Each floating bumper cover of our vehicle is held at two places, and this part makes the connection. The cover is 3 mm plastic; its upright inner wall is curved in plan at a radius of 569. Inward from that wall, at 24 and 48 mm, stand two rubber mounts, 20 in diameter, with M6 threads in their tops. Take their top plane as zero: the wall is straight to about 30 above it. A screwdriver must reach both screws from above, as the cover comes off for service.

A full bump pushes the cover back 8 mm against 34 N/mm, shared by two of these parts, so 140 N each. At worst it acts on the cover's lip, 47 below the mounts' tops.

The vehicle works indoors. We need 800 a year.

An angle does this: a foot on the two mounts and an upright against the cover's wall. It is laser cut from 5052-H32 sheet and bent once, which this alloy takes without cracking at an inner radius of 5.

The push on the lip puts 140 N x 47 mm = 6.6 N m into the bend. With 24 mm of width and 4 mm of thickness that is about 103 MPa, roughly half the yield point. The foot carries the same moment on to the first screw, where the hole leaves 17.4 mm of width: about 142 MPa, the highest in the part and some three quarters of the yield point, so it still holds. Sheet of 2 mm would see four times as much and fold.

The upright is 29 high, all that the straight wall offers, and is bonded, so no screw shows outside. Across 24 mm the wall's curve departs from flat by only 0.13 mm, which the adhesive fills; the face needs no rolling. Two 6.6 holes, at 24 and 48, take the M6 screws from above, and the foot runs 9 past the second.

CAD program (CadQuery, mm):

```python
"""End bracket."""

import cadquery as cq

CLEAR = {3: 3.4, 4: 4.5, 5: 5.5, 6: 6.6, 8: 9, 10: 11, 16: 17}
SHEET_T = 2
BRACKET_T = 4
BRACKET_BEND = 5
FLANK_REACH = 66
END_REACH = (24, 48)
BRACKETS = {"flank": ((FLANK_REACH,), 5, 44, 30), "end": (END_REACH, 6, 29, 24)}  # their holes from the cover, screw, height and width


def bent_angle(foot, height, width, t=SHEET_T, radius=SHEET_T):
    """An angle of sheet: the upright's outer face at x = 0, the foot toward -X on z = 0."""
    return (
        cq.Workplane("XZ")
        .moveTo(-foot, 0)
        .lineTo(-(radius + t), 0)
        .tangentArcPoint((0, radius + t), relative=False)
        .lineTo(0, height)
        .lineTo(-t, height)
        .lineTo(-t, t + radius)
        .tangentArcPoint((-t - radius, t), relative=False)
        .lineTo(-foot, t)
        .close()
        .extrude(width / 2, both=True)
    )


BRACKET_HEEL = 9  # beyond the last hole
kind = "end"

reaches, m, height, width = BRACKETS[kind]
angle = bent_angle(reaches[-1] + BRACKET_HEEL, height, width, BRACKET_T, BRACKET_BEND)
bracket = (
    angle.copyWorkplane(cq.Workplane("XY", origin=(0, 0, BRACKET_T)))
    .pushPoints([(-reach, 0) for reach in reaches])
    .hole(CLEAR[m])
)

result = bracket
```
